- Carries one bolted-on soft jaw of a lathe chuck and is drawn 3.7 mm inward by a wedge. Datum: middle of its outer end, level with the chuck's face, jaw open.
- Guideway: neck 35 wide to 17.5 deep, its rear edges chamfered 2.5, then 60 wide to 33.5, channel 28 wide to 36.5, pocket 22 wide to 66, its round outer end 23 inward. Chuck's rim: 210 diameter.
- Plunger: 116 diameter, axis 103 inward, front 28 deep, moving 16 rearward. Its T-groove leans 13 degrees outward to the rear: floor 72 inward at the front, 10 high, flats 29.5 wide, throat 18.5, lips 27 long. The nut behind the lips moves along and leaves the hook a gap 38 wide and 10 deep.
- Soft jaw: 1.5 x 60 degree serrations, pitch line 2 above datum.
- T-nut: tongue 14, foot 20.5 x 8.5 x 46 with its long rear edges chamfered 2.5, shoulders 6.5 deep, centred 36.5 inward; shifts 13.5 outward.
- Cover: 6.5 thick, edge 69 inward; sleeve at 75.
- 38 kN on the wedge face; grip 28.7 kN, 20 above datum.
- Chips, coolant; greased daily by gun from outside.
- 1,200 a year.

Sliding under 38 kN calls for a hard skin on a tough core: 20MnCr5, milled from a sawn block, case hardened and ground on the sliding faces and serrations.

- Ribs 58 mm wide and 15.96 mm thick, or 10 mm beside the hook, take the tipping moment.
- The hook is 29 mm wide on a 12 mm web with 3 mm radii. At the ends of travel about 19 mm bears, 5.25 mm wide on each side: 38,000 / (2 x 5.25 x 19) = 190 MPa.
- A gusset backs the hook. The web's radii are milled to size, so grinding leaves no step.
- The T-slot is blind, which keeps chips from the wedge.
- The inner end steps down to 6.7 mm deep and slides 0.2 mm under the cover. At 71 mm long, the jaw still clears the sleeve by 0.4 mm when closed.
- The grease nipple sits in a 12 mm deep well in the outer end. Drillings lead to furrows on both ribs and the hook.

CAD program (FreeCAD, mm):

```python
"""Master jaw. Origin: the middle of the outer end, level with the body's face."""

import FreeCAD as App
import Part
from FreeCAD import Vector
from math import cos, radians, sin, sqrt, tan

STROKE, WEDGE_ANGLE = 16, 13  # the plunger's travel gives 3.7 a jaw
SLOPE = radians(WEDGE_ANGLE)
SLIDE_PLAY = 0.04
WEDGE_PLAY = 0.06
FREE_PLAY = 0.2
EDGE, LEAD_IN = 0.5, 1
CORE = {4: 3.3, 5: 4.2, 6: 5, 8: 6.8, 10: 8.5, 12: 10.2, 60: 58}
BODY_L = 91
RECESS_DEPTH = 5
NECK_W = 35
WAY_TOP = -17.5
WAY_FLOOR = -33.5
LIP_CHAMFER = 2.5
TOOTH_PITCH, TOOTH_ANGLE, TOOTH_TIP, PITCH_LINE = 1.5, 60, 0.4, 2
TOOTH_ROOT = TOOTH_PITCH / 4 / tan(radians(TOOTH_ANGLE / 2))  # tip and root count from the pitch line
SLOT_W = 14
JAW_END = 103  # from the axis to the outer end of master jaw and soft jaw
COVER_T = 6.5
MASTER_L, MASTER_TEETH, INNER_BEVEL = 71, 43, 8
NECK_L, MASTER_TOP, STEP_Z = MASTER_TEETH * TOOTH_PITCH, PITCH_LINE + TOOTH_TIP, -COVER_T - FREE_PLAY
RIB_W, RIB_BEVEL, RIB_FILLET, PAD_FILLET = 58, 2.5, LIP_CHAMFER, 0.5
RIB_TOP, RIB_BOTTOM = WAY_TOP - SLIDE_PLAY / 2, WAY_FLOOR + SLIDE_PLAY / 2
PAD_W, PAD_BOTTOM = 26, -35.5
TEE_W, TEE_TOP, TEE_FLOOR, TEE_CHAMFER, TEE_FILLET = 22, -6.5, -16, 3.5, 0.7
TEE_X = -57.5  # centre of the T-slot's round end, whose wall keeps chips from the wedge and braces the ribs
WELL_Z, WELL_D, WELL_DEPTH, WELL_THREAD = -26, 15, 12, 8  # for the grease nipple
HOOK_TIP, HOOK_W, HOOK_T, WEB_W, HOOK_FILLET, WEB_FILLET = -64, 29, 10, 12, 5.5, 3
TIP_X, GUSSET_X, SHELF_X, SHELF_Z = -50, -30, -41, -27.5
NOTCH_DEPTH, NOTCH_D = 3.5, 8  # wheel run-out at the hook's root
NOTCH_Z = SHELF_Z - NOTCH_D / 2
GALLERY_L, GREASE_D = 46, 3
PLUG_M = 4
PLUG_THREAD = 5.3
RIB_FEED_X, RIB_FEED_Y, FURROW_X, FURROW_L, FURROW_DEPTH = -24, 23, -35, 50, 0.8
UNDER_FURROW_X, UNDER_FURROW_L, BACK_FURROW_L, BACK_FURROW_DEPTH = -21, 26, 20, 1.5
SAW_D, SAW_W = 8, 2  # the keyseat cutter whose shape these two furrows have
HOOK_FEED_Z, HOOK_FEED_ANGLE, WING_FEED_Y, WING_FEED_D = -50, 45, 12, 2
PLUNGER_L = 42
GROOVE_R = 31
PLUNGER_Z = -BODY_L + RECESS_DEPTH + STROKE + PLUNGER_L
GREASE_NIPPLE_D = 6  # taper thread, drawn straight at its major diameter
XZ = App.Placement(Vector(0, 0, 0), App.Rotation(Vector(1, 0, 0), 90))
YZ = App.Placement(Vector(0, 0, 0), App.Rotation(Vector(1, 1, 1), 120))


def path(*corners):
    """Edges along corners (x, y) or (x, y, fillet radius); both ends are sharp."""
    points = [Vector(c[0], c[1], 0) for c in corners]
    edges, start = [], points[0]
    for i in range(1, len(points) - 1):
        corner = points[i]
        if len(corners[i]) == 3:
            radius = corners[i][2]
            back = (points[i - 1] - corner).normalize()
            ahead = (points[i + 1] - corner).normalize()
            half = back.getAngle(ahead) / 2
            first = corner + back * (radius / tan(half))
            middle = corner + (back + ahead).normalize() * (radius / sin(half) - radius)
            last = corner + ahead * (radius / tan(half))
            edges += [Part.LineSegment(start, first).toShape(), Part.Arc(first, middle, last).toShape()]
            start = last
        else:
            edges.append(Part.LineSegment(start, corner).toShape())
            start = corner
    edges.append(Part.LineSegment(start, points[-1]).toShape())
    return edges


def face(plane, edges):
    return Part.Face(Part.Wire(edges)).transformed(plane.toMatrix())


def both_sides(half):
    """Closes half a section's corners with their mirror image."""
    return half + [(-c[0],) + c[1:] for c in reversed(half)] + half[:1]


def slot(length, width, thickness, placement):
    """A slot along x, centred on the placement; the length is between the centres of its ends."""
    x, y, z = length / 2, width / 2, -thickness / 2
    outline = [
        Part.LineSegment(Vector(-x, -y, z), Vector(x, -y, z)),
        Part.Arc(Vector(x, -y, z), Vector(x + y, 0, z), Vector(x, y, z)),
        Part.LineSegment(Vector(x, y, z), Vector(-x, y, z)),
        Part.Arc(Vector(-x, y, z), Vector(-x - y, 0, z), Vector(-x, -y, z)),
    ]
    return face(placement, [e.toShape() for e in outline]).extrude(placement.Rotation.multVec(Vector(0, 0, thickness)))


def serrate(shape, x, z, count, way):
    """Cuts grooves from x inward about the pitch line z; way is 1 for teeth that point forward."""
    half = way * (TOOTH_ROOT + TOOTH_TIP) * tan(radians(TOOTH_ANGLE / 2))
    grooves = []
    for i in range(count):
        middle = x - i * TOOTH_PITCH
        root = Vector(middle, NECK_W, z - way * TOOTH_ROOT)
        right = Vector(middle + half, NECK_W, z + way * TOOTH_TIP)
        left = Vector(middle - half, NECK_W, z + way * TOOTH_TIP)
        grooves.append(Part.Face(Part.makePolygon([root, right, left, root])).extrude(Vector(0, -2 * NECK_W, 0)))
    return shape.cut(grooves)


def hook_face(z, above):
    """(x, z) on the master jaw's wedge face that lies so far above the groove's floor."""
    return GROOVE_R - JAW_END + (PLUNGER_Z - z) * tan(SLOPE) + above / cos(SLOPE), z


HOOK_IN, HOOK_OUT = WEDGE_PLAY / 2, HOOK_T - WEDGE_PLAY / 2
HOOK_HEEL = PLUNGER_Z + (hook_face(PLUNGER_Z, HOOK_IN)[0] + MASTER_L) / tan(SLOPE)
NOTCH_X = hook_face(NOTCH_Z, HOOK_OUT - NOTCH_DEPTH + NOTCH_D / 2)[0]
HOOK_FEED = Vector(hook_face(HOOK_FEED_Z, HOOK_IN)[0], 0, HOOK_FEED_Z)
HOOK_INWARD, HOOK_DRILLING = (Vector(cos(a), 0, sin(a)) for a in (SLOPE, radians(HOOK_FEED_ANGLE)))  # into the metal
HOOK_DRILLING_L = (WELL_Z - HOOK_FEED_Z) / sin(radians(HOOK_FEED_ANGLE))


def lip_room():
    """What is milled out beside the hook's web, for one of the plunger's lips."""
    below = HOOK_TIP - 2 * WEB_FILLET
    # the notch runs into the wedge face over a rounded edge
    notch = Vector(NOTCH_X, NOTCH_Z, 0)
    out, down = Vector(cos(SLOPE), sin(SLOPE), 0), Vector(sin(SLOPE), -cos(SLOPE), 0)
    rise, reach = NOTCH_D / 2 - NOTCH_DEPTH + LEAD_IN, NOTCH_D / 2 + LEAD_IN
    centre = notch - out * rise + down * sqrt(reach**2 - rise**2)
    notch_end = notch + (centre - notch) * (NOTCH_D / 2 / reach)
    middle = centre + ((notch - centre).normalize() + out).normalize() * LEAD_IN
    start = centre + out * LEAD_IN
    side = path((start.x, start.y), (*hook_face(HOOK_TIP + LEAD_IN, HOOK_OUT), LEAD_IN),
                hook_face(below, HOOK_OUT - LEAD_IN - 2 * WEB_FILLET), (0, below), (0, PAD_BOTTOM),
                (SHELF_X, PAD_BOTTOM, LEAD_IN), (SHELF_X, SHELF_Z, HOOK_FILLET), (NOTCH_X, SHELF_Z))
    side.append(Part.Arc(Vector(NOTCH_X, SHELF_Z, 0), notch - Vector(NOTCH_D / 2, 0, 0), notch_end).toShape())
    side.append(Part.Arc(notch_end, middle, start).toShape())
    room = face(XZ, side).translated(Vector(0, -WEB_W / 2, 0)).extrude(Vector(0, -RIB_W, 0))
    web_edges = [e for e in room.Edges if e.CenterOfMass.y > -WEB_W / 2 - 0.001
                 and e.CenterOfMass.z > below + 0.001 and e.CenterOfMass.x < -0.001]
    return room.makeFillet(WEB_FILLET, web_edges)


# the inside corners of step and shelf are milled with radius 0.5 and drawn sharp
neck = NECK_W - SLIDE_PLAY
section = [(PAD_W / 2, PAD_BOTTOM), (PAD_W / 2, RIB_BOTTOM, PAD_FILLET), (RIB_W / 2, RIB_BOTTOM), (RIB_W / 2, RIB_TOP),
           (neck / 2, RIB_TOP, RIB_FILLET), (neck / 2, MASTER_TOP)]  # neck, ribs and pad
jaw = face(YZ, path(*both_sides(section))).extrude(Vector(-MASTER_L, 0, 0))

# the ribs are bevelled: outside to stay within the rim, inside to unload their corners
outer_bevel = [(0, NECK_W / 2), (0, RIB_W / 2), (-RIB_BEVEL, RIB_W / 2), (0, NECK_W / 2)]
inner_bevel = [(-MASTER_L, RIB_W / 2), (-MASTER_L, NECK_W / 2), (INNER_BEVEL - MASTER_L, RIB_W / 2), (-MASTER_L, RIB_W / 2)]
for bevel in (outer_bevel, inner_bevel):
    for s in (1, -1):
        triangle = Part.makePolygon([Vector(x, s * y, -MASTER_L) for x, y in bevel])
        jaw = jaw.cut(Part.Face(triangle).extrude(Vector(0, 0, 2 * MASTER_L)))

# slides under the cover
jaw = jaw.cut(Part.makeBox(NECK_L, RIB_W, NECK_L, Vector(-2 * NECK_L, -RIB_W / 2, STEP_Z)))
# room for the plunger's front
jaw = jaw.cut(Part.makeBox(MASTER_L, RIB_W, MASTER_L, Vector(NOTCH_X - MASTER_L, -RIB_W / 2, SHELF_Z - MASTER_L)))

# with its gusset, and a lead-in at the tip
hook = face(XZ, path((-MASTER_L, SHELF_Z), (-MASTER_L, HOOK_HEEL), hook_face(HOOK_TIP + LEAD_IN, HOOK_IN),
                     hook_face(HOOK_TIP, HOOK_IN + LEAD_IN), (TIP_X, HOOK_TIP), (GUSSET_X, PAD_BOTTOM, HOOK_FILLET),
                     (0, PAD_BOTTOM), (0, SHELF_Z), (-MASTER_L, SHELF_Z)))
web = hook.translated(Vector(0, PAD_W / 2, 0)).extrude(Vector(0, -PAD_W, 0))
head = hook.translated(Vector(0, HOOK_W / 2, 0)).extrude(Vector(0, -HOOK_W, 0))  # its head is wider
head = head.common(Part.makeBox(MASTER_L, RIB_W, MASTER_L, Vector(SHELF_X - MASTER_L, -RIB_W / 2, -MASTER_L)))
jaw = jaw.fuse(web).removeSplitter().fuse(head).removeSplitter()
room = lip_room()
jaw = jaw.cut(room).cut(room.mirror(Vector(0, 0, 0), Vector(0, 1, 0)))

# the T-slot is blind
tee_head = [(TEE_W / 2 - TEE_CHAMFER, TEE_FLOOR), (TEE_W / 2, TEE_FLOOR + TEE_CHAMFER), (TEE_W / 2, TEE_TOP, TEE_FILLET)]
jaw = jaw.cut(face(YZ, path(*both_sides(tee_head))).extrude(Vector(TEE_X, 0, 0)))
jaw = jaw.cut(Part.makeBox(MASTER_L, SLOT_W, MASTER_L, Vector(-MASTER_L, -SLOT_W / 2, TEE_TOP)))
half_head = face(YZ, path((0, TEE_FLOOR), *tee_head, (0, TEE_TOP), (0, TEE_FLOOR))).translated(Vector(TEE_X, 0, 0))
jaw = jaw.cut(half_head.revolve(Vector(TEE_X, 0, 0), Vector(0, 0, 1), 180)).removeSplitter()
mouth = [e for e in jaw.Edges if e.CenterOfMass.x > -0.001 and abs(e.CenterOfMass.y) < NECK_W / 3
         and e.CenterOfMass.z > TEE_FLOOR - EDGE]
jaw = jaw.makeChamfer(EDGE, mouth)
jaw = serrate(jaw, -TOOTH_PITCH / 2, PITCH_LINE, MASTER_TEETH, 1)

well, inward = Vector(0, 0, WELL_Z), Vector(-1, 0, 0)
well_mouth = WELL_D / 2 + EDGE
cutters = [
    Part.makeCylinder(CORE[GREASE_NIPPLE_D] / 2, GALLERY_L, well, inward),
    Part.makeCylinder(WELL_D / 2, WELL_DEPTH, well, inward),
    Part.makeCylinder(GREASE_NIPPLE_D / 2, WELL_DEPTH + WELL_THREAD, well, inward),
    Part.makeCone(well_mouth, 0, well_mouth, well, inward),
]
# grease for the ribs: a plugged cross drilling, and furrows above and below
cutters.append(Part.makeCylinder(CORE[PLUG_M] / 2, RIB_W, Vector(RIB_FEED_X, -RIB_W / 2, WELL_Z), Vector(0, 1, 0)))
for s in (1, -1):
    cutters.append(Part.makeCylinder(PLUG_M / 2, PLUG_THREAD, Vector(RIB_FEED_X, s * RIB_W / 2, WELL_Z), Vector(0, -s, 0)))
for y in (RIB_FEED_Y, -RIB_FEED_Y):
    cutters.append(Part.makeCylinder(GREASE_D / 2, -HOOK_TIP, Vector(RIB_FEED_X, y, HOOK_TIP)))
for y in (RIB_FEED_Y, -RIB_FEED_Y):
    cutters.append(slot(FURROW_L, GREASE_D, 2 * FURROW_DEPTH, App.Placement(Vector(FURROW_X, y, RIB_TOP), App.Rotation())))
for y in (RIB_FEED_Y, -RIB_FEED_Y):
    centre = Vector(UNDER_FURROW_X, y, RIB_BOTTOM + FURROW_DEPTH - SAW_D / 2)
    cutters.append(slot(UNDER_FURROW_L, SAW_D, SAW_W, App.Placement(centre, XZ.Rotation)))
# grease for the wedge: to a furrow across the hook's back, then through both wings
cutters.append(Part.makeCylinder(GREASE_D / 2, HOOK_DRILLING_L + GREASE_D, HOOK_FEED - HOOK_DRILLING * GREASE_D, HOOK_DRILLING))
across = App.Rotation(Vector(0, 1, 0), -WEDGE_ANGLE) * App.Rotation(Vector(0, 0, 1), 90)
centre = HOOK_FEED + HOOK_INWARD * (BACK_FURROW_DEPTH - SAW_D / 2)
cutters.append(slot(BACK_FURROW_L, SAW_D, SAW_W, App.Placement(centre, across)))
for y in (WING_FEED_Y, -WING_FEED_Y):
    cutters.append(Part.makeCylinder(WING_FEED_D / 2, HOOK_T, HOOK_FEED + Vector(0, y, 0), HOOK_INWARD))
for cutter in cutters:
    jaw = jaw.cut(cutter)

result = jaw.removeSplitter()
Part.show(result)
```
